We need the closed lower end of a micro servo's case, 15,000 a year. Take the centre of its underside as datum, z up and x towards the lead. The outline is 23 × 12, and the seam with the part above lies at z = 8.3.

That part has a spigot 0.8 deep, 10.34 wide, from x = -1 to 10.67, its corners cut 2.7 at 45°. The motor, 11.85 across at x = -5.075, comes down to z = 3.6, with a 10 mm foot to 3.3. A circuit board, 20.5 × 9.9, has its underside at 2.5; keep 1.8 free below it, over a 0.1 insulating film.

The lead's grommet passes the end wall through an opening 4.8 × 2 just under the seam. Its inner flange is 5.2 × 3.6 × 0.8 and needs a 0.8 wall. Four M1.2 screws at ±10.4, ±4.9 reach 2.2 below the seam and hold the whole case together. Use is outdoors and dry.

Four M1.2 threads must hold in the corners of a thin cup, so it is milled from 6061-T6 and tapped. The room has 0.8 walls and a 0.5 floor. Its corners at the lead end are cut at 45°, which leaves about 0.8 of metal between room and threads. At the motor end the room is round for the same reason. Threads are 2.8 deep for 2.2 of screw, in holes drilled 3.6.

Above z = 3.4 the room opens to an 11.9 bore for the motor. Only 0.05 of side wall would remain, so a window 3 wide cuts it away.

The slanted corners leave too little flat wall for the grommet's inner flange, so a relief 7.2 wide is milled behind the notch. The notch is open at the top: the cup slides up over the grommet, and the part above closes the notch. A 0.2 chamfer leads the spigot in. The foot's 0.3 chamfer is cut bright after anodising.

The model, in build123d:

```python
"""Bottom cup."""

import math
from build123d import *

CASE_L, CASE_W, CASE_R = 23, 12, 1
CUP_H = 8.3
EDGE = 0.2  # lead-in for the spigot
FOOT_EDGE = 0.3
OUTPUT_X = 5.65
WINDOW_W = 3
WINDOW_Z = 3.4
STAGES = [(0.15, 10, 49, 0.4, 1, 0.05), (0.15, 15, 57, 0.3, 0.9, 0.04), (0.2, 11, 43, 0.4, 0.8, 0.02), (0.3, 10, 32, 0.4, 0.8, 0.01)]
CENTRES = [m * (pinion + wheel) / 2 for m, pinion, wheel, *_ in STAGES]
MIDDLE_X = OUTPUT_X - CENTRES[3]
MOTOR_X = MIDDLE_X - CENTRES[0]
SCREW_PITCH_X, SCREW_PITCH_Y = 20.8, 9.8
SCREW_D = 1.2
SCREW_LEAD = 0.25
THREAD_DEPTH = 2.8
TAP_DRILL_DEPTH = 3.6
SCREW_PLACES = [(i * SCREW_PITCH_X / 2, j * SCREW_PITCH_Y / 2) for i, j in ((-1, -1), (1, -1), (1, 1), (-1, 1))]
MOTOR_BORE = 11.9
END_WALL, ROOM_W, ROOM_CORNER, ROOM_FILLET = 0.8, 10.4, 2.7, 1.6
FLOOR_T = 0.5
RELIEF_L, RELIEF_W, RELIEF_R, RELIEF_H = 2.2, 7.2, 1, 4  # room for the grommet's inner flange
NOTCH = (4.8, 2)
LEAD_Z = CUP_H - NOTCH[1] / 2
UP = (Align.CENTER, Align.CENTER, Align.MIN)


def case_sketch(length=CASE_L, inset=0):
    with BuildSketch(mode=Mode.PRIVATE) as sketch:
        RectangleRounded(length - 2 * inset, CASE_W - 2 * inset, CASE_R - inset)
    return sketch.sketch


def room_sizes(inset):
    return CASE_L / 2 - END_WALL - inset, ROOM_W / 2 - inset, ROOM_CORNER - inset * (2 - math.sqrt(2))


def room_sketch(inset=0):
    """The cup's room: round under the motor, its other corners cut to pass the screws."""
    x, y, corner = room_sizes(inset)
    with BuildSketch(mode=Mode.PRIVATE) as sketch:
        with BuildLine():
            Polyline((MOTOR_X, -y), (x - corner, -y), (x, corner - y), (x, y - corner), (x - corner, y), (MOTOR_X, y))
            ThreePointArc((MOTOR_X, y), (MOTOR_X - y, 0), (MOTOR_X, -y))
        make_face()
        fillet(sketch.vertices().filter_by(lambda v: v.X > 0), ROOM_FILLET)
    return sketch.sketch


def relief_sketch():
    with BuildSketch(mode=Mode.PRIVATE) as sketch:
        with Locations((CASE_L / 2 - END_WALL - RELIEF_L / 2, 0)):
            RectangleRounded(RELIEF_L, RELIEF_W, RELIEF_R)
    return sketch.sketch


with BuildPart() as cup:
    extrude(case_sketch(), amount=CUP_H)
    chamfer(cup.edges().group_by(Axis.Z)[0], FOOT_EDGE)
    # Room
    with BuildSketch(Plane.XY.offset(FLOOR_T)):
        add(room_sketch())
    extrude(amount=CUP_H, mode=Mode.SUBTRACT)
    chamfer(cup.faces().sort_by(Axis.Z)[-1].inner_wires()[0].edges(), EDGE)
    # Motor bore and windows
    with Locations((MOTOR_X, 0, WINDOW_Z)):
        Box(WINDOW_W, 2 * CASE_W, CUP_H, align=UP, mode=Mode.SUBTRACT)
        Cylinder(MOTOR_BORE / 2, CUP_H, align=UP, mode=Mode.SUBTRACT)
    # Seat of the grommet
    with BuildSketch(Plane.XY.offset(LEAD_Z - RELIEF_H / 2)):
        add(relief_sketch())
    extrude(amount=RELIEF_H, mode=Mode.SUBTRACT)
    with Locations((CASE_L / 2, 0, LEAD_Z)):
        Box(3 * END_WALL, *NOTCH, mode=Mode.SUBTRACT)
    # Tapped M1.2
    with Locations(*[(x, y, CUP_H) for x, y in SCREW_PLACES]):
        Hole(SCREW_D / 2, THREAD_DEPTH)
        Hole((SCREW_D - SCREW_LEAD) / 2, TAP_DRILL_DEPTH)

result = cup.part
```
